Please design the leg for the low stand that carries a robot's rail. A stand has four, and one design should serve all four places. Heights are from the floor.

Below is a levelling foot with an M8 stud; its base is 6 mm high and its lock nut 6.8 mm. The nut ends at 18 mm and 25 mm of thread stands above that. The foot should still be able to go about 10 mm further in. On top lies a 6 mm plate whose underside is at 274 mm, with a countersunk hole for M6 over the leg's centre. On the two front legs a 6 mm face plate lies against the front, with countersunk M6 holes at 60 and 230 mm on the leg's centre line.

Robot, rail and a person sitting on the stand make about 180 kg; assume one leg takes it all. Volume is 480 a year.

A piece of 30 x 30 mm slotted profile, 251 mm long, fills the height between nut and plate. Its section is about 490 mm², so 1,800 N gives under 4 MPa; strength decides nothing here, and the stock bar is the simplest choice. It is sawn, drilled in a jig and anodised.

The profile's 5 mm core is already the tapping size for M6, so the upper end only needs a tap, 22 mm deep. The lower end is opened up for M8 and tapped 31 mm deep. It starts at 23 mm, and the foot's lock nut is turned up 5 mm to meet it. If the leg started at 18 mm, the foot's base would meet the nut after 18 - 6 - 6.8 = 5.2 mm and miss the 10 mm of levelling by about 5 mm; from 23 mm the foot can go 23 - 6 - 6.8 = 10.2 mm further in. The stud holds by 20 mm, which leaves 11 mm of thread for that, and the thread ends at 54 mm, below the face plate's screw.

The face plate's screws go into M6 threads across the leg at 60 and 230 mm. They bite only in the solid middle between the slots, 14 mm less the 5 mm core, which is enough for M6. Every leg gets these cross holes, although the rear ones don't use them; that keeps it to one part.

The part in CadQuery (millimetres):

```python
"""Stand leg."""

import cadquery as cq

BAR = 30
PLATE = 6
FOOT_H = 23  # top of the foot's lock nut, turned up 5 mm to leave 10 mm for levelling
STAND_H = 280
FACE_SCREW_Z = (60, 230)
COARSE = {8: 1.25}
CORE = {6: 5, 8: 6.8}

length = STAND_H - PLATE - FOOT_H

part = (
    cq.Workplane("XY", origin=(0, 0, FOOT_H))
    .rect(BAR, BAR)
    .extrude(length)
    .edges("|Z")
    .fillet(2)
    .faces(">Z")
    .workplane()
    .hole(CORE[6])
)

slot = [(0, 3.1), (-2.5, 3.1), (-2.5, 8.5), (-4.5, 8.5), (-8, 5)]
groove = (
    cq.Workplane("XY", origin=(BAR / 2, 0, FOOT_H))
    .polyline(slot + [(a, -b) for a, b in reversed(slot)])
    .close()
    .extrude(length)
)
for i in range(4):
    part = part.cut(groove.rotate((0, 0, 0), (0, 0, 1), 90 * i))

# depth reaches to the drill's point, threads are plain
r = CORE[8] / 2
tap_depth = 31
depth = tap_depth + 3 * COARSE[8] + 0.3 * CORE[8]
foot_thread = (
    cq.Workplane("XZ", origin=(0, 0, FOOT_H))
    .polyline([
        (0, 0),
        (8 / 2, 0),
        (8 / 2, tap_depth),
        (r, tap_depth),
        (r, depth - 0.6 * r),
        (0, depth),
    ])
    .close()
    .revolve(360, (0, 0, 0), (0, 1, 0))
)
top_thread = cq.Workplane("XY", origin=(0, 0, STAND_H - PLATE)).circle(6 / 2).extrude(-22)
face_threads = (
    cq.Workplane("XZ")
    .pushPoints([(0, z) for z in FACE_SCREW_Z])
    .circle(6 / 2)
    .extrude(BAR / 2, both=True)
)

result = part.cut(foot_thread).cut(top_thread).cut(face_threads)
```
